- The front wheel that turns a rubber track round; it isn't driven.
- It runs on two 65 × 85 × 10 mm ball bearings on a 65 mm journal. Their outer faces lie 37 mm either side of the track's mid-plane.
- The belt's inside must run at 52 mm radius. In its middle is a row of lugs, 30 mm wide and 13 mm high.
- Normal belt tension is 300 N. When reversing at peak torque both runs carry 2.5 kN, so the wheel sees about 5 kN.
- Stones and mud get in with the belt.
- Yearly need: 400.

Five kilonewtons on a 104 mm wheel is modest, so aluminium 6061 will do, turned from hollow bar and anodised against grit.

The wheel is 74 mm wide, which puts each bearing under its own rim. Belt load then passes almost straight into the bearing, and the middle only joins the two halves. That middle can be a thin sleeve: a groove 34 mm wide and down to 37 mm radius leaves 2 mm round the lugs on each side and under their tips. With a 67 mm bore the sleeve is 3.5 mm thick.

The bearing seats are 84.98 mm, for a light press on the outer rings. Each ring stops on a shoulder 3 mm wide. Behind it the bore steps in, with 1 mm of axial relief so that nothing touches the inner ring. The second seat is bored in soft jaws, to keep both in line. The rims' outer edges have 2 mm chamfers.

The part in build123d (millimetres):

```python
"""Idler."""

from build123d import *

LEAD_IN = 0.5
LUG_HEIGHT = 13
LUG_WIDTH = 30
IDLER_R = 52
IDLER_GROOVE = LUG_WIDTH / 2 + 2
SEAT_PRESS = 0.02
IDLER_BEARING = (65, 85, 10)
IDLER_HALF, IDLER_BORE = 37, 67


def profile(*points):
    """Half section through (r, z) points, to be revolved about Z; a third number chamfers that corner."""
    corners = []
    for k, point in enumerate(points):
        here = Vector(point[:2])
        for other in (points[k - 1], points[(k + 1) % len(points)]) if len(point) > 2 else [None]:
            corners.append(here + (Vector(other[:2]) - here).normalized() * point[2] if other else here)
    return Plane.XZ * Face(Wire.make_polygon(corners))


waist = IDLER_R - LUG_HEIGHT - 2
seat, shoulder = (IDLER_BEARING[1] - SEAT_PRESS) / 2, IDLER_HALF - IDLER_BEARING[2]
half = [(IDLER_BORE / 2, shoulder - 1), (seat - 3, shoulder - 1), (seat - 3, shoulder), (seat, shoulder), (seat, IDLER_HALF, LEAD_IN),
        (IDLER_R, IDLER_HALF, 2), (IDLER_R, IDLER_GROOVE), (waist, IDLER_GROOVE)]
with BuildPart() as idler:
    revolve(profile(*half[::-1], *[(r, -z, *chamfer) for r, z, *chamfer in half]))

result = idler.part
```
